This part joins an electric cylinder to the motor above it and encloses the belt between them. The datum is the screw's axis at the front face; distances behind it are negative.

- Cylinder cap: 54 mm square face, with a 39.96 mm spigot reaching to −22. Four M6 threads on a 38 mm square start 4.7 mm inside the cap.
- Motor: axis 105 mm up, 65 mm square flange, pilot 49.9 × 2.5 mm, four M5 screws on a 53 mm square entering 8 mm. It must slide 0.75 mm up and down, and its 32 mm pulley enters with it.
- Belt: 9 mm wide, centred at −33, on two pulleys with 32 mm rims. The screw's pulley has its rim at −40.
- A removable cover closes the rear.
- Machine bed 36 mm below the screw; width at most 80 mm.
- Loads: 525 N along the screw; 100 N of belt pull between the axes.
- 500 a year.

One piece should hold both axes, so that the belt's pull closes inside it. At 500 a year it is milled from 6061-T6 plate and anodised.

It is 71 mm wide and 40 mm deep, and reaches 35 mm below the screw, 1 mm clear of the bed. The front wall is 8 mm thick and the sides 4 mm. The belt room's corners have a 5.2 mm radius, so a 10 mm cutter can clear its 32 mm depth.

A 40 mm bore centres the cylinder. The motor's 50 mm seat is lengthened by 0.75 mm each way for tensioning, and a 40 mm hole inside it passes the pulley.

The motor's M5 threads are 11 mm deep, more than the wall, so solid bosses stand behind them. The same bosses take four of the cover's six M4 threads from the rear; the other two stand beside the screw. Two 4 mm dowel holes locate the cover.

The part in CadQuery (millimetres):

```python
"""Belt housing. Z points forward along the screw's axis, from 0 at the front face; Y points up to the motor."""

import cadquery as cq

SCREW_HEIGHT = 35
CENTRES = 105  # from the screw up to the motor shaft
LEAD_IN = 0.5
EDGE = 0.3
REAMING = 0.1  # a side; the drill goes on a little beyond the reamer
SPIGOT_D = 40
ISO_SQUARE = 38  # ISO 15552 size 40: four M6 on this square at each end
ISO_HOLES = [(sx * ISO_SQUARE / 2, sy * ISO_SQUARE / 2) for sx, sy in ((1, 1), (-1, 1), (-1, -1), (1, -1))]
HOUSING_W = 71
HOUSING_L = 40
HOUSING_TOP, TOP_RISE = 152, 7
HOUSING_BOTTOM, BOTTOM_RISE = -SCREW_HEIGHT, 6
HOUSING_CORNER = 1.5
WAIST_FROM, WAIST_AT, WAIST_TO, WAIST_DEPTH, WAIST_R = 39, 47, 67, 4.5, 11
FRONT_WALL, SIDE_WALL, ROOM_R = 8, 4, 5.2
MOTOR_SQUARE = 53  # four M5 on a 75 circle
MOTOR_HOLES = [(sx * MOTOR_SQUARE / 2, sy * MOTOR_SQUARE / 2) for sx, sy in ((1, 1), (-1, 1), (-1, -1), (1, -1))]
MOTOR_THREAD_L = 11
PILOT_D = 50
PILOT_SEAT_L = 3
TENSION = 0.75  # the motor slides this far each way to tension the belt
PULLEY_HOLE_D = 40
COVER_HOLES = [(s * 29.5, 0) for s in (1, -1)] + [(x, CENTRES + y) for x, y in MOTOR_HOLES]
COVER_THREAD_L = 11
DOWELS = [(0, HOUSING_BOTTOM + SIDE_WALL), (0, HOUSING_TOP - SIDE_WALL)]
DOWEL_D = 4
DOWEL_IN = 7
ROOM_HALF = HOUSING_W / 2 - SIDE_WALL
BOSS_AT = MOTOR_SQUARE / 2 - 6
ROOM_ENDS = (HOUSING_BOTTOM + 2 * SIDE_WALL, HOUSING_TOP - 2 * SIDE_WALL)
UPPER_ROOM = [(ROOM_HALF - WAIST_DEPTH, 62), (BOSS_AT, 70), (BOSS_AT, CENTRES - 20), (ROOM_HALF, CENTRES - 20), (ROOM_HALF, CENTRES + 20), (BOSS_AT, CENTRES + 20), (BOSS_AT, ROOM_ENDS[1])]
BELT_ROOM = [(ROOM_HALF, ROOM_ENDS[0]), (ROOM_HALF, -12), (24.5, -5), (24.5, 5), (ROOM_HALF, 12), (ROOM_HALF, 35), (ROOM_HALF - WAIST_DEPTH, 43), *UPPER_ROOM]
METRIC = {2.5: (0.45, 2.9, 4.5, 2), 3: (0.5, 3.4, 5.5, 2.5), 4: (0.7, 4.5, 7, 3), 5: (0.8, 5.5, 8.5, 4), 6: (1, 6.6, 10, 5)}


def turned(points):
    """A solid turned about Z from its (radius, z) half section."""
    return cq.Workplane("XZ").polyline(points).close().revolve(360, (0, 0, 0), (0, 1, 0))


def drill_depth(size, thread):
    return thread + 3 * METRIC[size][0]


def tapped_hole(size, thread):
    """A blind tapped hole from z = 0 down, with the tap drill's end."""
    core, drilled = size - METRIC[size][0], drill_depth(size, thread)
    return turned([(0, -drilled - 0.18 * core), (core / 2, -drilled), (core / 2, -thread), (size / 2, -thread), (size / 2, 0), (0, 0)])


def both_sides(corners):
    return corners + [(-x, y) for x, y in corners[::-1]]


def housing_block():
    half, top, bottom = HOUSING_W / 2, HOUSING_TOP - TOP_RISE, HOUSING_BOTTOM + BOTTOM_RISE
    block = (
        cq.Workplane("XY")
        .moveTo(half, bottom)
        .lineTo(half, WAIST_FROM)
        .lineTo(half - WAIST_DEPTH, WAIST_AT)
        .lineTo(half, WAIST_TO)
        .lineTo(half, top)
        .threePointArc((0, HOUSING_TOP), (-half, top))
        .lineTo(-half, WAIST_TO)
        .lineTo(-half + WAIST_DEPTH, WAIST_AT)
        .lineTo(-half, WAIST_FROM)
        .lineTo(-half, bottom)
        .threePointArc((0, HOUSING_BOTTOM), (half, bottom))
        .close()
        .extrude(-HOUSING_L)
    )
    for y, radius in ((bottom, HOUSING_CORNER), (WAIST_FROM, HOUSING_CORNER), (WAIST_AT, WAIST_R), (WAIST_TO, 4 * WAIST_R), (top, HOUSING_CORNER)):
        block = block.edges("|Z").filter(lambda e: abs(e.Center().y - y) < 0.01).fillet(radius)
    return block.faces("|Z").edges().chamfer(EDGE)


rear = cq.Workplane("XY", origin=(0, 0, -HOUSING_L))

belt_room = (
    rear.polyline(both_sides(BELT_ROOM))
    .close()
    .extrude(HOUSING_L - FRONT_WALL)
    .edges("|Z")
    .fillet(ROOM_R)
)
spigot_bore = turned([(0, -FRONT_WALL), (SPIGOT_D / 2, -FRONT_WALL), (SPIGOT_D / 2, -LEAD_IN), (SPIGOT_D / 2 + LEAD_IN, 0), (0, 0)])
pilot_seat = (
    cq.Workplane("XY")
    .center(0, CENTRES)
    .slot2D(2 * TENSION + PILOT_D, PILOT_D, 90)
    .extrude(-PILOT_SEAT_L)
)
pulley_hole = cq.Workplane("XY").center(0, CENTRES).circle(PULLEY_HOLE_D / 2).extrude(-FRONT_WALL - 1)
iso_holes = cq.Workplane("XY").pushPoints(ISO_HOLES).circle(METRIC[6][1] / 2).extrude(-FRONT_WALL - 1)

housing = housing_block().cut(belt_room).cut(spigot_bore).cut(pilot_seat).cut(pulley_hole).cut(iso_holes)

motor_hole = tapped_hole(5, MOTOR_THREAD_L)
for x, y in MOTOR_HOLES:
    housing = housing.cut(motor_hole.translate((x, CENTRES + y, 0)))

# the cover's holes enter from the rear and run forward
cover_hole = tapped_hole(4, COVER_THREAD_L).rotate((0, 0, 0), (1, 0, 0), 180)
for x, y in COVER_HOLES:
    housing = housing.cut(cover_hole.translate((x, y, -HOUSING_L)))

housing = housing.cut(rear.pushPoints(DOWELS).circle(DOWEL_D / 2).extrude(DOWEL_IN))
housing = housing.cut(rear.pushPoints(DOWELS).circle(DOWEL_D / 2 - REAMING).extrude(DOWEL_IN + 1))

result = housing
```
